In a valve actuator, one piece must hold a rotating plastic cylinder on a fixed steel tube, press down the stem packing and seal the air chamber. 6,000 a year.

Heights are from the tube's top face, 21.8 mm across:
- the tube has an M18 × 1 thread, 8 mm deep; the packing must be pressed to −7;
- the cylinder's floor has a 22 mm hole and is pulled up at height 0 with 510 N. Above it is a well, 28.7 mm across at the floor and widening upwards by 0.6° a side, 8 mm deep. The cylinder turns;
- a 9.45 mm stem slides through and needs guiding;
- with the valve shut, a steel washer on the stem is at 27.4, in a 19 mm pocket of the piston. With the actuator dismounted, the piston sinks; it must be caught by this washer within 12 mm.

Packing force 260 N; air to 10 bar on both sealing diameters. It must be tightened with a common spanner.

The piece is a screw, a bearing and a seal carrier in one, so thread, guide bore and grooves should share an axis. I turn them in one chucking from C360 brass, which cuts freely and runs well on a steel stem.

The 7 mm shank presses the packing to its depth as the flange lands on the tube. The flange is 28.5 mm across and overlaps the floor's 22 mm hole by about 3 mm a side. One O-ring groove, root 25.5 mm, squeezes a 2 mm cord by about 18% in the well. The other, root 12.85 mm, squeezes one by 15% on the stem. The 9.5 mm bore leaves 0.05 mm for sliding.

A milled 15 mm hexagon is both spanner grip and stop. It is 17.3 mm over the corners, so it enters the piston's pocket, and its top at 16.5 mm catches the washer after 10.9 mm.

CAD program (CadQuery, mm):

```python
"""Retainer."""

import math

import cadquery as cq

RETAINER_THREAD = 18
RETAINER_THREAD_L = 7
GUIDE_D = 9.5
STEM_D = 9.45
RETAINER_D, RETAINER_HEAD, RETAINER_AF, RETAINER_HEX = 28.5, 8, 15, 8.5  # out of the body, the piston sinks 11 mm until its washer lies on the hexagon
WELL_D = 28.7


def ring(outer, inner, z, height):
    """Flat ring between two diameters, standing on height z."""
    return cq.Workplane("XY", origin=(0, 0, z)).circle(outer / 2).circle(inner / 2).extrude(height)


OUTER_GROOVE, STEM_GROOVE = (WELL_D - 3.2, 2.2, 2.7), (STEM_D + 3.4, 5.5, 2.6)
RETAINER_RELIEF = (RETAINER_THREAD - 1.5, 2)
RETAINER_SHANK = [(RETAINER_THREAD - 1.4, -RETAINER_THREAD_L), (RETAINER_THREAD, 0.7 - RETAINER_THREAD_L), (RETAINER_THREAD, 0), (RETAINER_D - 0.6, 0), (RETAINER_D, 0.3)]

section = [(GUIDE_D, -RETAINER_THREAD_L), *RETAINER_SHANK, (RETAINER_D, RETAINER_HEAD), (GUIDE_D, RETAINER_HEAD)]
hexagon = (
    cq.Workplane("XY", origin=(0, 0, RETAINER_HEAD))
    .polygon(6, RETAINER_AF / math.cos(math.pi / 6))
    .circle(GUIDE_D / 2)
    .extrude(RETAINER_HEX)
)

retainer = (
    cq.Workplane("XZ")
    .polyline([(d / 2, z) for d, z in section])
    .close()
    .revolve(360, (0, 0, 0), (0, 1, 0))
    .union(hexagon)
    .cut(ring(RETAINER_D + 1, *OUTER_GROOVE))
    .cut(ring(STEM_GROOVE[0], GUIDE_D - 1, *STEM_GROOVE[1:]))
    .cut(ring(RETAINER_THREAD + 1, RETAINER_RELIEF[0], -RETAINER_RELIEF[1], RETAINER_RELIEF[1]))
)

result = retainer
```
